A noodle machine needs 1,000 of these knives a year, each to shave from stiff dough a strand with a rounded underside, about 13 mm wide at 2 mm depth, and to lift it up and forward as it is cut. From the lowest point of the cutting edge, an M4 bolt crosses 4.6 mm in front and 20 mm above, and a 3 mm dowel 8.1 mm in front and 26 mm above; the carrier's flat flank lies 10.6 mm to one side. A sleeve on the bolt, 8 mm in diameter and 20 mm long, keeps the knife from being squeezed as the bolt is tightened. The cutting force is 20 N, 150 times a minute, with daily washing, and a blunt knife must be replaceable.

An edge that is washed daily needs a hardenable stainless, so I use 420 strip, 0.6 mm thick and 12 mm wide: laser-cut, formed to a U, hardened and then ground.

The U has an inner radius of 10 mm, and the noodle passes through it. Bolt and dowel lie on a line that leans 30°, so the scoop rises 30° behind its edge. Seen along the cut its bottom is then slightly flattened, and at 2 mm depth it is 13 mm wide.

The legs rise 20 mm above the scoop's middle, which leaves 2.4 mm of metal beyond the dowel's hole. A 4.5 mm hole takes the bolt, and a 3.2 mm hole 7 mm further up takes the dowel, which carries 20 N × 20 / 7 = 57 N.

The bevel is inside, 2 mm long, and leaves a 0.12 mm land.

CAD program (build123d, mm):

```python
"""Blade. A U-shaped scoop, bevelled inside toward -z; the noodle passes through it. A bolt holds it, and a dowel gives it its set.

The origin is the centre of the scoop's arc, at half its width; y runs up the legs, and leans 30 degrees forward in use.
The lowest point of the cutting edge is at (0, -10.6, -6).
"""

from build123d import *

CLEAR = {3: 3.4, 4: 4.5, 5: 5.5, 6: 6.6, 8: 9, 10: 11}
BLADE_T, BLADE_W, SCOOP_R, BEVEL_L, BEVEL_LAND = 0.6, 12, 10, 2, 0.12
BLADE_BOLT, BLADE_DOWEL, BLADE_TOP = 9, 16, 20  # along the legs, from the scoop's middle
BLADE_OUT = SCOOP_R + BLADE_T
DOWEL_D = 3
UP = (Align.CENTER, Align.CENTER, Align.MIN)
WAYS = {"+z": (0, 0, 0), "-z": (180, 0, 0), "+x": (0, 90, 0), "-x": (0, -90, 0), "+y": (-90, 0, 0), "-y": (90, 0, 0)}


def at(x, y, z, way="+z", turn=0):
    """A place whose z axis points that way."""
    return Location((x, y, z), WAYS[way]) * Rot(0, 0, turn)


BEVEL = [(BLADE_OUT - BEVEL_LAND, -BLADE_W / 2), (SCOOP_R, BEVEL_L - BLADE_W / 2)]

with BuildPart() as blade:
    with BuildSketch():
        for r, mode in ((BLADE_OUT, Mode.ADD), (SCOOP_R, Mode.SUBTRACT)):
            with Locations((0, BLADE_TOP)):
                SlotCenterToCenter(2 * BLADE_TOP, 2 * r, rotation=90, mode=mode)
        Rectangle(2 * BLADE_TOP, 2 * BLADE_TOP, mode=Mode.INTERSECT)
    extrude(amount=BLADE_W / 2, both=True)
    with Locations((0, 0, -BLADE_W / 2)):
        Cone(BEVEL[0][0], BEVEL[1][0] - 0.01, BEVEL_L, align=UP, mode=Mode.SUBTRACT)
    for up, d in ((BLADE_BOLT, CLEAR[4]), (BLADE_DOWEL, DOWEL_D + 0.2)):
        with Locations(at(0, up, 0, "+x")):
            Hole(d / 2)

result = blade.part
```
